- The stretching tube that closes a robot finger's last joint when filled with air, and pulls it straight when vented.
- Spans two metal end caps whose faces are 24.4 mm apart with the finger straight. The hinge lies midway, 14 mm to one side of the tube's axis, and turns 90°.
- Each cap offers a groove 7.6 mm across and 1.4 mm wide, then an 11 mm collar 0.6 mm wide. A ring is crimped over the end to a 12.4 mm bore.
- Guides inside reach up to 4.92 mm from the tube's axis.
- A steel coil against swelling goes in the wall: 0.2 mm wire, 11.8 mm mean diameter, 21.6 mm long.
- 0.7 MPa in use, 0.8 peak; clean dry air, indoors, silicone oil inside.
- About 75,000 closings a year wanted.
- 100 a year, plus spares.

The caps and rings hold 2 mm at each end straight. At 90° the axis of the free 20.4 mm between them follows a 24.2 mm radius and grows to 38 mm. The outer wall there more than doubles, to 2.4 times its length. That calls for a soft, very stretchy rubber with good return, so I use natural rubber at 35 Shore A, held to 3 either way because stiffness decides the torque left at full bend.

The tube is 13 mm outside with a 10 mm bore, which just clears the guides. The 1.5 mm wall covers the coil with 0.5 mm outside and 0.8 mm inside. The last 1.4 mm of each end has no wire, so it can be rolled back for bonding.

Each end has an inner bead, 1.3 mm wide, with a 7.4 mm hole that grips the 7.6 mm groove. Under the ring the bead is 2.4 mm thick and would have to pass a 0.7 mm gap to escape.

A split mould with a mandrel, loaded by hand, suits the numbers. One bead stretches by a third to come off the mandrel. Fatigue life is untested, and a year's use is not assured.

The part in build123d (millimetres):

```python
"""Short muscle."""

from build123d import *

LONG, SHORT = 16.5, 13.5                   # hinge to cap screws: root and middle joints, end joint
TUBE_D, TUBE_BORE, SPREAD_BORE = 13, 10, 11.4
BENDING_WIRE, SPREAD_WIRE = (0.2, 11.8, 1), (0.2, 12, 0.6)                      # a coil's wire, mean diameter and pitch
BEAD_W, BEAD_GRIP = 1.3, 0.2               # inside each end; it is bonded in a groove, and over three times as thick as the gap it would have to pass
BENDING_GROOVE = 7.6
SPREAD_GROOVE = 8.6
LOCK_RIB = 0.3
LOCK_W = 0.4
CAP_T = 2.6
BAR_T = 4
CAP_SEAT = CAP_T - BAR_T / 2               # from a cap's screws to the seat on which its spigot stands
SPIGOT_FACE = LOCK_W + LOCK_RIB            # from that seat to the muscle
KNUCKLE_FACE = 10
BLOCK_FLOOR = -6.5


def turned(*profile):
    """A piece turned about z through corners (diameter, z)."""
    with BuildPart() as piece:
        with BuildSketch(Plane.XZ):
            Polygon(*[(d / 2, z) for d, z in profile], align=None)
        revolve(axis=Axis.Z)
    return piece.part


TUBE_LENGTHS = {kind: span - 2 * SPIGOT_FACE for kind, span in (("long", 2 * (LONG - CAP_SEAT)), ("short", 2 * (SHORT - CAP_SEAT)), ("spread", KNUCKLE_FACE - BLOCK_FLOOR))}
MUSCLES = {"long": (TUBE_BORE, BENDING_GROOVE, BENDING_WIRE, 35), "short": (TUBE_BORE, BENDING_GROOVE, BENDING_WIRE, 35),
           "spread": (SPREAD_BORE, SPREAD_GROOVE, SPREAD_WIRE, 25)}             # bore, groove, coil, and the rubber's Shore A, which is held to 3 either way


def bore_profile(kind):
    length, (bore, groove, _, _) = TUBE_LENGTHS[kind], MUSCLES[kind]
    bead = groove - BEAD_GRIP
    return [(bead, length), (bead, length - BEAD_W), (bore, length - BEAD_W), (bore, BEAD_W), (bead, BEAD_W), (bead, 0)]


kind = "short"

result = turned((TUBE_D, 0), (TUBE_D, TUBE_LENGTHS[kind]), *bore_profile(kind))
```
